- Leads coating powder in an air stream through an electrostatic spray gun, from a rotary union at the rear to the electrode holder at the front.
- Datum: floor of the union's socket; lengths count forwards.
- Union: socket 16.1 mm across and 10 deep; a 7 mm way leads into it through the floor.
- Gun: the way between has the same 16.1 mm bore at its tightest, and its front face is at 316 mm.
- Holder: a 16.1 mm socket from that face to a shoulder at 332.3 mm, where a 10 mm way goes on.
- Both ends must be tight at 1 bar.
- The powder wears it out. With the holder off, it must come out forwards by hand.
- 100 kV at the front; no metal allowed.
- 300 a year, and spares.

A part that is thrown away when worn should be little more than a length of tube. I take acetal, which insulates and slides easily, 16 mm outside and 10 inside. The inside is wider than the union's 7 mm way and as wide as the holder's 10 mm way, so no edge stands in the powder's path.

It is drawn 332 mm long, which ends 0.3 mm before the holder's shoulder. That is too little: the gun is mostly moulded, and its shoulder can lie half a millimetre nearer. The tube must be shortened to 331.5 mm, with a tolerance of +0 and −0.3 mm, which leaves at least 0.3 mm even then. Acetal grows more than the gun's PC-ABS (110 against 75 millionths per °C), which takes about 0.23 mm of the gap when both warm by 20 °C, so the holder still doesn't squeeze it. Once the holder is off, about 15 mm stand out of the gun's face, enough to grip.

Each end has one groove, 2 mm wide and 13.6 mm across, for an O-ring of 1.5 mm cord. In a 16.1 mm socket the cord is squeezed by about 0.25 mm, which seals and yet lets go by hand. Under the grooves 1.8 mm of wall is left. Extruded acetal tube can be a tenth or more over size, too much for a 16.1 mm bore, so it is ordered centreless ground to 16 mm, +0 and −0.05. Facing and grooving on a lathe is then all the work left.

The model, in CadQuery:

```python
"""Powder tube. A wear part that bears no load: it pulls out to the front on its two O-rings

z counts forwards from the wrist centre of the robot that holds the gun; the floor of the union's socket, the brief's datum, lies at z = 136.
"""

import cadquery as cq

POWDER_TUBE = (16, 10)
NOSE_END = 452
GUN_SOCKET = 136
TUBE_ENDS = (GUN_SOCKET, NOSE_END + 16)
RING_GROOVE = (13.6, 2)
TUBE_RINGS = (TUBE_ENDS[0] + 4, TUBE_ENDS[1] - 6)


def collar(bore, outer, start, end):
    return (
        cq.Workplane("XY", origin=(0, 0, start))
        .circle(outer / 2)
        .circle(bore / 2)
        .extrude(end - start)
    )


def groove(d, start, wide):
    return collar(d, 100, start, start + wide)


result = collar(POWDER_TUBE[1], POWDER_TUBE[0], *TUBE_ENDS)
for level in TUBE_RINGS:
    result = result.cut(groove(RING_GROOVE[0], level, RING_GROOVE[1]))
```
